In a 43 V aircraft battery, the last two groups of six round cells have to be joined in series on one side of the pack: 34 A in cruise, 75 A at peak. The twelve cells are 21.3 mm across, sleeved, and insulated round their plus caps, and their ends lie in one plane. From the first cell of the lower row, that row has cells at x = 0 to 44.6 mm; the middle row, 19.3 mm higher, at −11.15 to 55.75; the upper row, 38.6 mm high, at −22.3 to 66.9, all at a pitch of 22.3. Another conductor at a different voltage ends on the next slanting column to the left. A stiff insulating film lies flat over everything. 150 packs are built a year.

One flat sheet over all twelve cells gives every cell a short way to the next group, and nothing stands up under the film. I cut it by laser from 0.3 mm copper strip, thin enough to be laser-welded to the cells' ends.

The current crosses from one group to the other over the plate's full height of 47.6 mm. That is 14.3 mm² of copper: 2.4 A/mm² in cruise and 5.2 at the peak.

The outline is the four-sided figure through the corner cells' centres, widened by 4.5 mm all round, with round corners. So each outer cell has room for its welds, and the edge stays 6 mm inside that cell's rim. The slanting columns are 19.3 mm apart, so if the neighbour is cut in the same way, 10 mm stay free between the two. No holes or folds are needed, and a simple contour suits 150 a year without a stamping tool.

The model, in FreeCAD:

```python
"""Rear bus plate. x is measured from the pack's middle and z from the ground under the aircraft, so the first cell of the lower row lies at x = 200.7, z = 105.8."""

import math
import FreeCAD as App
import Part
from FreeCAD import Vector

CELL_PITCH = 22.3
CELL_Z = 105.8
BUS_T = 0.3


def cos(degrees):
    return math.cos(math.radians(degrees))


CELLS = [(CELL_PITCH * (k - 11 - row / 2), CELL_Z + row * CELL_PITCH * cos(30)) for k in range(25) for row in range(3) if k < 23 + row]


def plate_outline(corners):
    points = [Vector(CELLS[k][0], 0, CELLS[k][1]) for k in corners]
    face = Part.Face(Part.makePolygon(points + points[:1]))
    return face.makeOffset2D(4.5)


corners = (60, 66, 71, 62)

plate = plate_outline(corners).extrude(Vector(0, BUS_T, 0))

result = plate
Part.show(result)
```
